Six things sit in a row on the rotor shaft of a small servo motor. Positions are from the motor's mounting face, toward its tail:

- coupling hub, bore 12, 4 mm key: 1 to 12 mm
- ball bearing, bore 15: 15 to 24 mm
- magnet rotor, bore 20, bonded on: 36 to 96 mm
- ball bearing, bore 12: 110 to 118 mm
- brake hub, bore 10, 3 mm key: 125 to 139 mm
- encoder disc, bore 8, bonded on: 166 to 175 mm

The rotor makes 4.3 N m at peak, which leaves through the coupling. The brake holds 2.5 N m. Speed is up to 4,000 rpm, so the rotor must run true in a narrow air gap. The rotor and the first bearing go on from opposite ends. 400 a year.

Strength is not the problem here. At the coupling the keyway leaves 9.5 mm of a 12 mm shaft, and 4.3 N m gives about 26 MPa in torsion. C45 is enough, without hardening.

The order of the parts sets the steps. A 24 mm collar from 32 to 36 mm is the largest diameter, and everything comes on from one side of it or the other. The rotor stops against it, the front bearing against a 19 mm shoulder, and the rear bearing against a 16 mm one. The step from 12 to 10 mm locates the brake hub.

Bearing and hub seats are 0.01 mm over size for a light press fit. The rotor and encoder seats are 0.04 mm under, which leaves room for adhesive.

At 174 mm long and only 8 mm thick at the tail, the shaft would bend away from the tool. It is turned a length at a time as the bar is drawn out; then the keyways are milled and the seats ground.

The model, in OpenSCAD:

```openscad
// Motor shaft.

$fn = 96;

SMALL_EDGE = 0.3;
K5 = 0.01;
MOTOR_KEY = [4, 4, 8, 3.5, 6.5];
BRAKE_KEY = [3, 3, 10, 3.2, 133];
STACK = [36, 96];
GLUE = 0.04;
ROTOR_BORE = 20;
MOTOR_SHAFT = [
    [12 + K5, 1, 13],
    [15 + K5, 13, 24],
    [19, 24, 32],
    [24, 32, STACK[0]],
    [ROTOR_BORE - GLUE, STACK[0], 98],
    [16, 98, 110],
    [12 + K5, 110, 125],
    [10 + K5, 125, 141],
    [8 - GLUE, 141, 175]
];

// [radius, z] along a stepped shaft; its ends and leading shoulders are chamfered.
function contour(steps, edge) = [
    for (k = [0 : len(steps) - 1])
        let (
            r = steps[k][0] / 2,
            z0 = steps[k][1],
            z1 = steps[k][2],
            before = k > 0 ? steps[k - 1][0] / 2 : 0,
            after = k < len(steps) - 1 ? steps[k + 1][0] / 2 : 0
        )
        each concat(
            r - before > 1.9 * edge ? [[r - edge, z0], [r, z0 + edge]] : [[r, z0]],
            r - after > 1.9 * edge ? [[r, z1 - edge], [r - edge, z1]] : [[r, z1]]
        )
];

// Revolves a stepped outside about z.
module turned(outside, edge) {
    outer = contour(outside, edge);
    rotate_extrude()
        polygon(concat(
            [[0, outer[0][1]]],
            outer,
            [[0, outer[len(outer) - 1][1]]]
        ));
}

// A closed keyway in a shaft, on its +x side.
module keyseat(key) {
    width = key[0];
    height = key[1];
    length = key[2];
    bottom = key[3];
    middle = key[4];
    translate([bottom, 0, middle])
        rotate([90, 0, 90])
            linear_extrude(height = height)
                hull()
                    for (side = [-1, 1])
                        translate([0, side * (length - width) / 2])
                            circle(d = width);
}

difference() {
    turned(MOTOR_SHAFT, edge = SMALL_EDGE);
    keyseat(MOTOR_KEY);
    keyseat(BRAKE_KEY);
}
```
